Between a fast motor and its planetary gears, one part must hold the motor's rear bearing and clamp the fixed ring gear. The datum is the rear end of the motor frame. Distances run rearward.
- Frame: 44.4 mm bore at this end, 3 mm deep to the stator core, 46.8 mm outside. Tube round it: 47 mm bore.
- Winding ends, 35.4 mm across, reach 3.3 mm.
- Ball bearing 8 × 19 × 6 from 4 to 10 mm, pushed rearward by 25 N. The shaft behind it carries a 7 mm pinion.
- Gear casing: end face at 9 mm, 41 mm bore.
- A 26 mm planet carrier turns from 12 mm on.
- Ring gear's face at 15 mm. Planet teeth sweep 30.6 mm diameter just behind it.
- Three M2.5 × 25 screws at 18 mm radius, from 30°, go through the ring to threads that start at 29 mm.
- Three M2.5 screws at 20.3 mm radius, from 90°, come from the front and end 4 mm behind the datum.
- 350 a year.

Two centrings matter here: motor to shield, and shield to gears. I turn the part from 6061-T6 bar with a 44.37 mm spigot for the frame at one end and a 40.95 mm one for the gear casing at the other. The 46.8 mm body between them stops 0.2 mm short of the casing, so the screws clamp through the ring gear and not on the casing's end.

The bearing's 19 mm seat ends in a 1.3 mm lip that takes the 25 N. Its 16.5 mm bore lets the pinion through. In front, a 36.6 mm skirt clears the windings. Behind, a 28 mm room clears the carrier, and a relief of 31.5 mm, 0.8 mm deep, keeps the planets' teeth off the aluminium.

The gear screws' heads sink into 5 mm bores, out of the windings' way, and their tips reach 3.5 mm into the thread. The motor's screws have tapped blind holes 9 mm deep.

The part in build123d (millimetres):

```python
"""Rear shield. z points rearward from the front end of the frame spigot, 2.5 mm ahead of the brief's datum."""

import math
from build123d import *

NOSE_AT = 36
DOME_L = 24
TUBE_L = 135
SEAM = 0.2  # edge break at each seam
TUBE_AT = NOSE_AT + DOME_L
BULKHEAD_AT = TUBE_AT + TUBE_L
PLAY = 0.05  # a spigot is this much under its bore, H8/f7
LEAD_IN = 0.3
ROOM = 0.2  # between faces that must not touch
M2 = 2
M2_5 = 2.5
M3 = 3
CLEARANCE = {M2: 2.2, M2_5: 2.7, M3: 3.4}  # ISO 273
SPIGOT_L = 16
MOTOR_BEARING = (8, 19, 6)
GEAR_BORE, GEAR_BORE_L = 41, 20
CAN_AT = BULKHEAD_AT - SPIGOT_L
RING_W = 11
TOOTH_RELIEF_D, TOOTH_RELIEF_L = 31.5, 0.8  # in the standing faces beside the planets' teeth
GEAR_FLANGE_T = 3
GEAR_SCREWS = 3
GEAR_SCREW_R = 18
GEAR_SCREW_ANGLE = 30
CARRIER_AT = CAN_AT + GEAR_BORE_L - GEAR_FLANGE_T
RING_AT = CARRIER_AT - RING_W
FRAME_D = 46.8
FRAME_LIP_BORE = 44.4
SHIELD_SPIGOT_L, SHIELD_PLAY = 2.5, 0.03
TIE_SCREWS = 3
TIE_R = 20.3
TIE_ANGLE = 90
TIE_DRILL_L = 9
HEAD_BORE = 5
SKIRT_BORE = 36.6
REAR_SHIELD_L, REAR_SKIRT_L, REAR_LIP_D, REAR_LIP_T, CHEEK_ROOM_D, REAR_SCREW_SEAT = 17.5, 6.5, 16.5, 1.3, 28, 10
REAR_SHIELD_AT = RING_AT - REAR_SHIELD_L
UP = (Align.CENTER, Align.CENTER, Align.MIN)


def C(size=LEAD_IN):
    """A chamfer on a corner of a section."""
    return chamfer, size


def R(size):
    """A radius on a corner of a section."""
    return fillet, size


def corner_near(sketch, x, y):
    return min(sketch.vertices(), key=lambda v: math.hypot(v.X - x, v.Y - y))


def section(*corners):
    """The half section of a turned piece. Each corner is (diameter, z), with C() or R() if it is broken."""
    with BuildSketch(Plane.XZ) as half:
        Polygon(*[(d / 2, z) for d, z, *_ in corners], align=None)
        for d, z, *broken in corners:
            for operation, size in broken:
                operation(corner_near(half, d / 2, z), size)
    return half.sketch


spigot_d, seat_d, seat_l = FRAME_LIP_BORE - SHIELD_PLAY, *MOTOR_BEARING[1:]
step, end, lip = CAN_AT - ROOM - REAR_SHIELD_AT, REAR_SHIELD_L, REAR_SKIRT_L + seat_l
with BuildPart() as shield:
    body = section(
        (SKIRT_BORE, 0), (spigot_d, 0, C()), (spigot_d, SHIELD_SPIGOT_L), (FRAME_D, SHIELD_SPIGOT_L, C(SEAM)), (FRAME_D, step, C()),
        (GEAR_BORE - PLAY, step), (GEAR_BORE - PLAY, end, C()), (TOOTH_RELIEF_D, end), (TOOTH_RELIEF_D, end - TOOTH_RELIEF_L),
        (CHEEK_ROOM_D, end - TOOTH_RELIEF_L, C()), (CHEEK_ROOM_D, lip + REAR_LIP_T), (REAR_LIP_D, lip + REAR_LIP_T), (REAR_LIP_D, lip),
        (seat_d, lip), (seat_d, REAR_SKIRT_L, C()), (SKIRT_BORE, REAR_SKIRT_L, R(0.5)))
    revolve(body, Axis.Z)
    with PolarLocations(GEAR_SCREW_R, GEAR_SCREWS, GEAR_SCREW_ANGLE):
        Hole(CLEARANCE[M2_5] / 2)
        Cylinder(HEAD_BORE / 2, REAR_SCREW_SEAT, align=UP, mode=Mode.SUBTRACT)
    with PolarLocations(TIE_R, TIE_SCREWS, TIE_ANGLE):
        Cylinder(M2_5 / 2, TIE_DRILL_L, align=UP, mode=Mode.SUBTRACT)

result = shield.part
```
